The curved outside of a scanning machine's base is closed by equal panels between nine posts. Design the panel.

- Posts: every 22.5°, each with a flat outward face 60 mm wide at radius 1,090. Two panels share a post.
- Each post has upright slots for M5 nuts, 15 mm each side of its middle. The nuts stand 175 and 454 mm above the floor.
- Base ring: radius 1,088, 80 to 90 mm above the floor. Its edge should be hidden.
- Lugs under the cable tray reach down to 479 mm above the floor.
- The cover above ends at radius 1,100, and the panel must stay inside it.
- Load: knocks from feet only.
- One person must be able to take it off from outside.
- 80 a year.

Eight equal panels of 1.5 mm 5052 are laser-cut flat and rolled; rolling gives the thin sheet its stiffness.

- **Radius 1,090.4 inside.** A post's flat face has its edges at √(1,090² + 30²) = 1,090.4 mm, so the skin lies on them without being forced. At the screws only 0.3 mm stays open behind it.
- **Height 396 mm,** from 82 to 478 above the floor. It hides most of the ring's edge and ends 1 mm below the lugs, so it can be pulled straight off.
- **Length.** Each end stops 0.06° short of the post's middle, which leaves a joint of about 2.3 mm between neighbours.
- **Four 6 mm holes** for M5 screws. The extra millimetre takes up small errors in rolling and in the posts' places.

The part in CadQuery (millimetres):

```python
"""Outer skin. z = 0 is its lower edge, 82 mm above the floor; the z axis is the base ring's axis."""

import math
import cadquery as cq

PROFILE = 30
SKIN_SPAN = 22.5
SKIN_R = 1090.4
SKIN_T = 1.5
SKIN_H = 396
SKIN_SCREWS = (93, 372)


def polar(r, angle, about=(0, 0)):
    return (about[0] + r * math.cos(math.radians(angle)), about[1] + r * math.sin(math.radians(angle)))


def sector(r0, r1, a0, a1):
    middle = (a0 + a1) / 2
    return (
        cq.Workplane("XY")
        .moveTo(*polar(r0, a0))
        .threePointArc(polar(r0, middle), polar(r0, a1))
        .lineTo(*polar(r1, a1))
        .threePointArc(polar(r1, middle), polar(r1, a0))
        .close()
    )


inset = SKIN_SPAN / 2 - math.degrees(PROFILE / 2 / SKIN_R)
skin = sector(SKIN_R, SKIN_R + SKIN_T, 0.06 - SKIN_SPAN / 2, SKIN_SPAN / 2 - 0.06).extrude(SKIN_H)
holes = (
    cq.Workplane("YZ")
    .workplane(offset=SKIN_R - 2)
    .pushPoints([(0, z) for z in SKIN_SCREWS])
    .circle(6 / 2)
    .extrude(6)
)
for angle in (-inset, inset):
    skin = skin.cut(holes.rotate((0, 0, 0), (0, 0, 1), angle))

result = skin
```
